Design the cover for the back of a radio-controlled machine's hull. It closes two openings and carries the operator's fittings.

- From the deck's rear edge the hull slopes down at 37° for 270 mm, then drops upright for 137 mm. It is 510 wide.
- M6 screws, 240 to each side of the middle: at 16 and 249 down the slope, and at 16 and 114 below the crease. One more in the middle at 16 down the slope, and one at 114 below the crease.
- Foam seals lie under both faces; IP55.
- Fittings, all 104 down the slope: stop switch 164 left (20 mm opening, M5 screws 20 to each side), charge gauge 49 left (48 × 20 opening), charging socket 158 right (42 mm opening, M4 screws on a 50 mm square).
- The upright part passes between two caps 514 apart.
- The stop is struck with 40 N. Hands lift the cover off for service.
- 50 a year.

One sheet covers both faces, so the crease between them is a bend and not a joint that could leak. It is 3 mm S235, laser-cut with every opening in the flat and then bent once by 53°.

The bend also stiffens the sheet where it needs it. The upper pair of tail screws stands 480 mm apart with none between, and the crease runs 16 mm above them.

The width is 510 mm, flush with the hull, which leaves 2 mm to each cap. The sloping face stops 3 mm short of the deck's edge, so the cover can be lifted without binding on the deck.

Screw holes are 6.6 mm for the M6, 5.5 for the switch and 4.5 for the socket. The gauge gets a plain 48 × 20 window.

People handle this cover, so its edges are broken by 0.5 mm round both faces before it is painted. Breaking only the outer face's edges and the foot would leave the inner edges of the top and of both sides sharp, and fingers close on those when the cover is lifted off.

The model, in CadQuery:

```python
"""Rear cover, as it sits on the machine: x to the right from the middle, y forward from the deck's rear edge, z up from the ground, 430 below that edge."""

import math
import cadquery as cq

SIDES = (1, -1)  # right, left
CLEAR = {3: 3.4, 4: 4.5, 5: 5.5, 6: 6.6, 8: 9, 10: 11, 12: 13.5}  # ISO 273 clearance holes
HULL_W = 510
DECK_Z = 430
BELLY_Z = 130
SLOPE, SLOPE_L = 37, 270
COVER_T, COVER_BEND_R, COVER_SEAM = 3, 3, 3
SCREW_X = 240
SLOPE_ROWS, TAIL_ROWS = (16, 249), (16, 114)  # screw rows, down from the deck's rear edge and from the crease
EDGE_BREAK = 0.5  # on the open cut edges of plates that are too large to tumble
TAIL_Y = -SLOPE_L * math.cos(math.radians(SLOPE))
TAIL_Z = DECK_Z - SLOPE_L * math.sin(math.radians(SLOPE))
PANEL_ROW, STOP_X, GAUGE_X, SOCKET_X = 104, -164, -49, 158
STOP_SCREW_X = 20
STOP_HOLE = 20
GAUGE_HOLE = (48, 20)
SOCKET_SCREWS = 50
SOCKET_HOLE = 42


def polar(radius, degrees):
    return cq.Vector(radius * math.cos(math.radians(degrees)), radius * math.sin(math.radians(degrees)))


def grid(width, length, at=(0, 0)):
    """The corners of a rectangle; two points if it has no length."""
    return [(at[0] + i * width / 2, at[1] + j * length / 2) for j in (SIDES if length else (0,)) for i in SIDES]


def on_rim(edge):
    """Whether an edge runs round a face of the sheet, not along the bend or across the thickness."""
    if edge.BoundingBox().xlen > 1:
        return (edge.Center() - cq.Vector(0, TAIL_Y, TAIL_Z)).Length > 2 * (COVER_BEND_R + COVER_T)
    return edge.geomType() == "CIRCLE" or edge.Length() > 2 * COVER_T


PANEL = cq.Plane(origin=(0, 0, DECK_Z), xDir=(1, 0, 0), normal=(0, *polar(1, 90 + SLOPE).toTuple()[:2]))
TAIL = cq.Plane(origin=(0, TAIL_Y, TAIL_Z), xDir=(1, 0, 0), normal=(0, -1, 0))
PANEL_SCREWS = [(x, -row) for row in SLOPE_ROWS for x in (-SCREW_X, SCREW_X)] + [(0, -SLOPE_ROWS[0])]
TAIL_SCREWS = [(x, -row) for row in TAIL_ROWS for x in (-SCREW_X, SCREW_X)] + [(0, -TAIL_ROWS[1])]
STOP_HOLES = grid(2 * STOP_SCREW_X, 0, (STOP_X, -PANEL_ROW))
SOCKET_HOLES = grid(SOCKET_SCREWS, SOCKET_SCREWS, (SOCKET_X, -PANEL_ROW))

# section of the sheet, outer face first
seam = cq.Vector(0, DECK_Z) - polar(COVER_SEAM, SLOPE)
seam_inside = seam - polar(COVER_T, 90 + SLOPE)
crease_inside = (TAIL_Y + COVER_T, TAIL_Z - COVER_T * math.tan(math.radians((90 - SLOPE) / 2)))
section = [
    (seam.x, seam.y),
    (TAIL_Y, TAIL_Z),
    (TAIL_Y, BELLY_Z),
    (TAIL_Y + COVER_T, BELLY_Z),
    crease_inside,
    (seam_inside.x, seam_inside.y),
]

cover = (
    cq.Workplane("YZ", origin=(-HULL_W / 2, 0, 0))
    .polyline(section)
    .close()
    .extrude(HULL_W)
    .edges(cq.selectors.NearestToPointSelector((0, TAIL_Y, TAIL_Z)))
    .fillet(COVER_BEND_R + COVER_T)
    .edges(cq.selectors.NearestToPointSelector((0, *crease_inside)))
    .fillet(COVER_BEND_R)
)
cover = cover.edges().filter(on_rim).chamfer(EDGE_BREAK)  # fingers close on the inner edges too

gauge_hole = (
    cq.Workplane(PANEL)
    .center(GAUGE_X, -PANEL_ROW)
    .rect(*GAUGE_HOLE)
    .extrude(-COVER_T)
    .edges(cq.selectors.ParallelDirSelector(PANEL.zDir))
    .fillet(1)
)

cover = (
    cover.cut(gauge_hole)
    .copyWorkplane(cq.Workplane(PANEL))
    .pushPoints(PANEL_SCREWS)
    .hole(CLEAR[6], COVER_T)
    .pushPoints([(STOP_X, -PANEL_ROW)])
    .hole(STOP_HOLE, COVER_T)
    .pushPoints(STOP_HOLES)
    .hole(CLEAR[5], COVER_T)
    .pushPoints([(SOCKET_X, -PANEL_ROW)])
    .hole(SOCKET_HOLE, COVER_T)
    .pushPoints(SOCKET_HOLES)
    .hole(CLEAR[4], COVER_T)
    .copyWorkplane(cq.Workplane(TAIL))
    .pushPoints(TAIL_SCREWS)
    .hole(CLEAR[6], COVER_T)
)

result = cover
```
